- Shuts two water passages in turn; the flow alone moves it. The knocks drive a pool cleaner.
- Datum: its rocking axis, with a middle line running from there toward the inlet.
- Recess at the axis: 4.5 mm radius.
- Seats: two flat faces, 18.8° either side of the middle line, touching the recess. Each has a window 27 mm wide, from 10 to 76.5 mm from the axis along the middle line.
- Chamber: 39.4 mm wide.
- Inlet: plate dished to 86.5 mm radius, with an opening 54 mm across the seats and 19 mm wide, 1 mm off centre. At least 12 mm of the 54 must stay free on the open side.
- Up to 0.3 bar over one window from the flow, 57 N; up to 1 bar of suction from the water hammer as it shuts, 190 N. Roughly 15 beats a second.
- Sandy, chlorinated water. It must go in and out through a hole of 89 x 45.2 mm.
- Needed: 20,000 a year.

Every beat is an impact with sand in between, so the flapper is moulded in TPU, which gives instead of chipping. It has no pin: a 4 mm nose radius rocks in the recess and the flow holds it there.

The end lies at 86 mm, 0.5 mm short of the dished plate. A 25° wedge leaves about 13° of swing between the seats and 13 or 15 mm of the inlet free. A thicker wedge would soon take that below 12 mm. The width is 38 mm, for 0.7 mm of play per side.

A solid wedge would be heavy and slow to cool. Both faces are therefore cored out to a wavy web about 5.5 mm thick, between two 5.5 mm cheeks. The cheeks land on the strips beside the windows: the water hammer's 190 N over two strips of 5.5 x 70 mm is about 0.25 MPa, still little for TPU. Six dimples, 9.5 mm across and 2 mm deep, in the end face give the jet something to catch at starting.

The part in CadQuery (millimetres):

```python
"""Flapper."""

from math import cos, degrees, radians, sin, tan
import cadquery as cq

DRAFT = 0.6
FLAPPER_LENGTH, FLAPPER_WIDTH, FLAPPER_WEDGE, NOSE_R = 90, 38, 25, 4
CHEEK_T, WEB_T, WEB_WAVE, FLAPPER_END_T = 5.5, 5.5, 1.6, 6
DIMPLE_D, DIMPLE_DEPTH, DIMPLE_PITCH = 9.5, 2, 14
FLAPPER_R = FLAPPER_LENGTH - NOSE_R


def slope(depth, draft=DRAFT):
    return depth * tan(radians(draft))


def flapper_pocket(side):
    """The hollow in one face of the flapper, down to its wavy web."""
    end, half = FLAPPER_R - FLAPPER_END_T + slope(30), FLAPPER_WIDTH / 2 - CHEEK_T
    wave = [(end * k / 6, side * WEB_T / 2 + WEB_WAVE * (0, 0, 0, 1, -1, 1, 0)[k]) for k in range(7)]
    pocket = (
        cq.Workplane("XZ")
        .spline(wave)
        .lineTo(end, side * 30)
        .lineTo(0, side * 30)
        .close()
        .extrude(FLAPPER_WIDTH, both=True)
    )
    outline = cq.Sketch().rect(end - 2, 2 * (half + 0.3)).vertices().fillet(3)
    plane = cq.Plane(origin=((end + 2) / 2, 0, side * 30), xDir=(1, 0, 0), normal=(0, 0, -side))
    return pocket.intersect(cq.Workplane(plane).placeSketch(outline).extrude(35, taper=DRAFT))


def make_flapper():
    """A loose wedge that rocks on its nose, at the origin. All sizes."""
    half, angle = FLAPPER_WIDTH / 2, radians(FLAPPER_WEDGE / 2)
    face = (FLAPPER_R ** 2 - NOSE_R ** 2) ** 0.5
    nose = (-NOSE_R * sin(angle), NOSE_R * cos(angle))
    corner = (nose[0] + face * cos(angle), nose[1] + face * sin(angle))
    ball = ((DIMPLE_D / 2) ** 2 + DIMPLE_DEPTH ** 2) / (2 * DIMPLE_DEPTH)
    flapper = (
        cq.Workplane("XZ")
        .moveTo(*nose)
        .lineTo(*corner)
        .threePointArc((FLAPPER_R, 0), (corner[0], -corner[1]))
        .lineTo(nose[0], -nose[1])
        .threePointArc((-NOSE_R, 0), nose)
        .close()
        .extrude(half + 1, both=True)
    )
    drafted = (
        cq.Workplane("YZ")
        .polyline([(half, 0), (half - slope(30), 30), (slope(30) - half, 30),
                   (-half, 0), (slope(30) - half, -30), (half - slope(30), -30)])
        .close()
        .extrude(FLAPPER_LENGTH, both=True)
    )
    flapper = flapper.intersect(drafted).cut(flapper_pocket(1)).cut(flapper_pocket(-1))
    # Six dimples in the end help it to start
    for row in (-1, 0, 1):
        for y in (-DIMPLE_PITCH / 2, DIMPLE_PITCH / 2):
            dimple = (
                cq.Workplane("XY")
                .sphere(ball)
                .translate((FLAPPER_R + ball - DIMPLE_DEPTH, y, 0))
                .rotate((0, 0, 0), (0, 1, 0), degrees(row * DIMPLE_PITCH / FLAPPER_R))
            )
            flapper = flapper.cut(dimple)
    return flapper


result = make_flapper()
```
